A rubber-tracked mower rolls on eight wheels, each with two of these discs on a common steel hub, which makes 3,200 a year. Measured from the wheel's middle plane, the hub offers a 57 mm seat that ends at a 60 mm shoulder 23 mm out; the track's guide horns pass between the two discs, reaching 19 mm out and 26 mm in from the running surface, which lies at a radius of 80 mm, and fixed side plates stand 68 mm out. With the 350 kg machine balanced on one wheel a side, each disc carries 860 N from the track, and on a 30 degree cross slope the horns can push one disc sideways with 860 N, all in mud and grit.

Each disc needs a flat web for the horns to rub on and a broad rim for the track. One spun cup gives both: a 3 mm web with a rim of 160 mm outside diameter and 35 mm width. DC01 is made for such forming, and it welds to the hub. Spinning needs one former, where pressing would need a set of dies.

The web sits against the hub's shoulder, 4 mm clear of the horns. The rim points outward, so the horns meet only smooth metal, and the 7 mm outside radius at the corner leads them in. The rim ends 58 mm from the middle plane, 10 mm short of the side plate.

The hole is 57.3 mm, which slips over the seat and leaves the weld to hold it. The open outer side lets mud fall out.

The model, in CadQuery:

```python
"""Wheel cup. z runs outward along the wheel's axis, from the web's face on the hub's shoulder, 23 mm from the wheel's middle plane."""

import cadquery as cq

WHEEL_R = 80
WHEEL_W = 116
WHEEL_GAP = 46
CUP_T = 3
CUP_BEND = 4
HUB_D = 57
CUP_HOLE = HUB_D + 0.3

height = (WHEEL_W - WHEEL_GAP) / 2
inner_r = WHEEL_R - CUP_T
bend_r = inner_r - CUP_BEND
bend_z = CUP_T + CUP_BEND

cup = (
    cq.Workplane("XZ")
    .moveTo(CUP_HOLE / 2, 0)
    .lineTo(bend_r, 0)
    .tangentArcPoint((WHEEL_R, bend_z), relative=False)
    .lineTo(WHEEL_R, height)
    .lineTo(inner_r, height)
    .lineTo(inner_r, bend_z)
    .tangentArcPoint((bend_r, CUP_T), relative=False)
    .lineTo(CUP_HOLE / 2, CUP_T)
    .close()
    .revolve(360, (0, 0, 0), (0, 1, 0))
)

result = cup
```
